The neck of a kiosk robot turns on a hollow shaft. Needed: the fixed part that holds its two bearings upright on the top plate. Heights are from the plate's upper face, directions from the neck's axis.

- Bearings: 40 x 52 x 7 mm. Shaft and gear clamp their inner rings at heights 0 to 7 and 63 to 70.
- The gear's hub, 44 mm round, comes up through the plate to the lower bearing.
- A sleeve already keeps the outer rings apart; both rings must be held endways.
- Plate: 3 mm thick, hole 58.2 mm, M4 nuts on radius 37 at 72° and 130° to each side of straight ahead.
- A servo stands 47 mm behind the axis.
- The neck cover's inside is 128 mm across.
- Load: a level 70 N push at the top of the head plus its offset weight, about 15 N m.
- Build 500 a year.

Two bearing seats must share one axis, or the shaft binds. I turn the housing from aluminium 6061-T6 and bore both 52 mm seats from the top in one chucking.

Below, a lip of 48 mm bore carries the lower outer ring and clears the 44 mm gear hub by 2 mm. On top, a groove 1.6 mm wide and 53.5 mm across takes a snap ring over the upper bearing. Bearings and sleeve therefore go in from above and are held without a screwed cover. The body is 60 mm outside, which leaves 4 mm of wall and 3.25 mm behind the groove.

A 58 mm spigot centres the housing in the plate. The flange is 86 mm across and 6 mm thick, with four 4.5 mm holes. Its 43 mm radius stays 4 mm clear of the servo.

With 63 mm between bearing centres, 15 N m puts 15 / 0.063 = 240 N on the lower bearing and 70 N more on the upper.

The model, in CadQuery:

```python
"""Pan housing. Heights run from the floor, with the plate's upper face at 1275; straight ahead is -Y."""

import math
import cadquery as cq

CLEAR = {2.5: 2.9, 3: 3.4, 3.5: 3.9, 4: 4.5, 5: 5.5, 6: 6.6, 8: 9}
RING_SLOT = 1.6
PLATE = 3
FRAME_TOP = 1272
TOP_PLATE_TOP = FRAME_TOP + PLATE
PAN_BEARING = (40, 52, 7)
PAN_RING_GROOVE = 53.5
PAN_HOUSING_H = 70
PAN_FLANGE = 6
PAN_PILOT = 58
PAN_HOUSING_SCREWS = [(37 * math.sin(math.radians(a)), -37 * math.cos(math.radians(a))) for a in (-130, -72, 72, 130)]

PAN_SHOULDER = TOP_PLATE_TOP + PAN_HOUSING_H

pilot, bore, ring, seat = PAN_PILOT / 2, PAN_BEARING[1] / 2, PAN_RING_GROOVE / 2, TOP_PLATE_TOP
top = PAN_SHOULDER + 5
size = 0.5  # chamfers

outline = [
    (24, FRAME_TOP),
    (pilot - size, FRAME_TOP), (pilot, FRAME_TOP + size),
    (pilot, seat),
    (43 - size, seat), (43, seat + size),
    (43, seat + PAN_FLANGE - size), (43 - size, seat + PAN_FLANGE),
    (30, seat + PAN_FLANGE),
    (30, top - size), (30 - size, top),
    (bore + size, top), (bore, top - size),
    (bore, PAN_SHOULDER + RING_SLOT),
    (ring, PAN_SHOULDER + RING_SLOT),
    (ring, PAN_SHOULDER),
    (bore, PAN_SHOULDER),
    (bore, seat),
    (24, seat),
]

housing = cq.Workplane("XZ").polyline(outline).close().revolve(360, (0, 0, 0), (0, 1, 0))

screw_holes = (
    cq.Workplane("XY")
    .workplane(offset=seat)
    .pushPoints(PAN_HOUSING_SCREWS)
    .circle(CLEAR[4] / 2)
    .extrude(PAN_FLANGE)
)

result = housing.cut(screw_holes)
```
